Each finger of a small toy gripper turns on an upright axle, which also carries the drive from a gear above. Measured up from the underside of the lower plate, the axle passes a round 5 mm hole from 0 to 3.2 mm, the finger from 5 to 12.7, a second 5 mm hole from 12.8 to 16, and the gear from 21.1 to 28.9. Finger and gear have cross-shaped bores, 4.85 mm across with slots 1.83 mm wide, and small crush ribs that hold the axle endwise. It must not stand out below the lower plate, and has up to 34 mm above that face. Closing on an object loads it with up to 0.19 N m; one finger jammed alone, with 0.37 N m. Children push it in by hand. It runs dry; 100,000 a year.

The axle has to turn in round holes and drive through cross bores, so one section does both: a cross 4.8 mm over its crests, with ribs 1.8 mm thick. The crests are arcs of one circle and run in the 5 mm holes with 0.2 mm of play. The ribs' flanks carry the torque.

It is 31.6 mm long, which covers the gear's full bore and stays inside the lower plate's face. Both ends are coned by 0.5 mm to find the next bore.

It is injection moulded in polyamide 66 with 30% glass. The torsion constant is about 15 mm⁴, so 0.19 N m gives 190 × 1.8 / 15 = 23 N/mm². A single jammed finger gives 44 N/mm². Acetal would slide better against the plates and is tougher, but it yields in shear at about 65 / √3 = 38 N/mm²: such a jam would overload it by about a sixth and could leave the axle twisted. The bores leave no room for thicker ribs, so the material has to be stronger: the glass-filled polyamide bears about 65 N/mm² in shear even when moist. Its glass can scour the plates, and it forgives the sharp inner corners of the cross less than acetal does, so the jam and the wear in the plates still have to be tested. The section is the same all along and needs only two mould halves.

The part in build123d (millimetres):

```python
"""Axle 4: four pitches long, along z. Its middle is at z = 0, 16 mm above the underside of the lower plate."""

from functools import cache
from build123d import *

PITCH = 8
PLAY = 0.1  # each end of the axle stands twice this far inside its four pitches
AXLE_D = 4.8
AXLE_RIB = 1.8  # in polyamide 66 with 30% glass: one finger jammed alone would overload acetal


@cache
def cross(less=0):
    """The section of a cross axle, or of a bore that much smaller."""
    with BuildSketch() as section:
        Rectangle(PITCH, AXLE_RIB - less / 2)
        Rectangle(AXLE_RIB - less / 2, PITCH)
        Circle((AXLE_D - less) / 2, mode=Mode.INTERSECT)
    return section.sketch


@cache
def cross_stub(length):
    """A length of cross axle below z = 0, coned at its end."""
    with BuildPart() as stub:
        with BuildSketch(Plane.XZ):
            Polygon((0, 0), (0, -length), (AXLE_D / 2 - 0.5, -length), (AXLE_D / 2 + 0.5, 1 - length), (AXLE_D / 2 + 0.5, 0), align=None)
        revolve(axis=Axis.Z)
        extrude(cross(), amount=length + 1, both=True, mode=Mode.INTERSECT)
    return stub.part


n = 4

with BuildPart() as part:
    add(cross_stub(n * PITCH / 2 - 2 * PLAY))
    mirror(about=Plane.XY)

result = part.part
```
